Each of the 24 slots in a 400 V drum motor's stator needs an insulator between its copper wires and the stamped steel core, which makes 36,000 a year. The slot is 80 mm long and, measured from the motor's axis, runs from a radius of 24 mm, where it is 3.3 mm wide, to a flat floor at 35 mm, where it is 6.2 mm wide with 1 mm corner radii; a mouth 2 mm wide opens it toward the bore, and a separate wedge closes it after winding. The wires are laid in through the mouth and bend aside into heads that reach 22 mm beyond each end of the core, the whole is then varnished, and it works in oil with the winding at up to 130 °C.

The wire must never touch the core, least of all at the slot's ends, where it bends over a stamped edge. The liner is therefore 86 mm long and stands 3 mm out at each end.

It is a channel that follows both flanks and the floor and stays open toward the bore, so that the wires can be laid in. Its legs end at the 24 mm radius, behind the tooth tips. The steel covers 0.65 mm on each side of the mouth and the paper is only 0.25 mm thick, so the legs cannot slip out.

Thickness costs copper. At 0.25 mm the liner takes 6.7 of the slot's 51.6 mm², or 13%; at 0.5 mm it would take about a quarter.

Aramid paper stands 130 °C and hot oil, and the varnish bonds it in place. Blanks are die-cut from the sheet and folded, which suits 36,000 a year.

The model, in OpenSCAD:

```openscad
// Slot liner.

$fn = 96;

STACK = 80;
SLOTS = 24;
TOOTH_W = 3;
SLOT_TOP = 24;
SLOT_FLOOR = 35;
SLOT_R = 1;
LINER_T = 0.25;
LINER_OUT = 3;

eps = 0.01;

// Half the width of a stator slot between parallel teeth.
function slot_half(x, inset = 0) =
    let (angle = 180 / SLOTS)
    x * tan(angle) - (TOOTH_W / 2 + inset) / cos(angle);

module slot(inset = 0, top = SLOT_TOP) {
    // Centres of the rounded floor corners
    x = SLOT_FLOOR - SLOT_R;
    y = slot_half(x, SLOT_R);
    half = slot_half(top, inset);

    hull() {
        polygon([[top, -half], [x, -y], [x, y], [top, half]]);
        for (side = [-1, 1])
            translate([x, side * y])
                circle(r = SLOT_R - inset);
    }
}

translate([0, 0, -LINER_OUT])
    linear_extrude(height = STACK + 2 * LINER_OUT)
        difference() {
            slot();
            slot(LINER_T, SLOT_TOP - eps);
        }
```
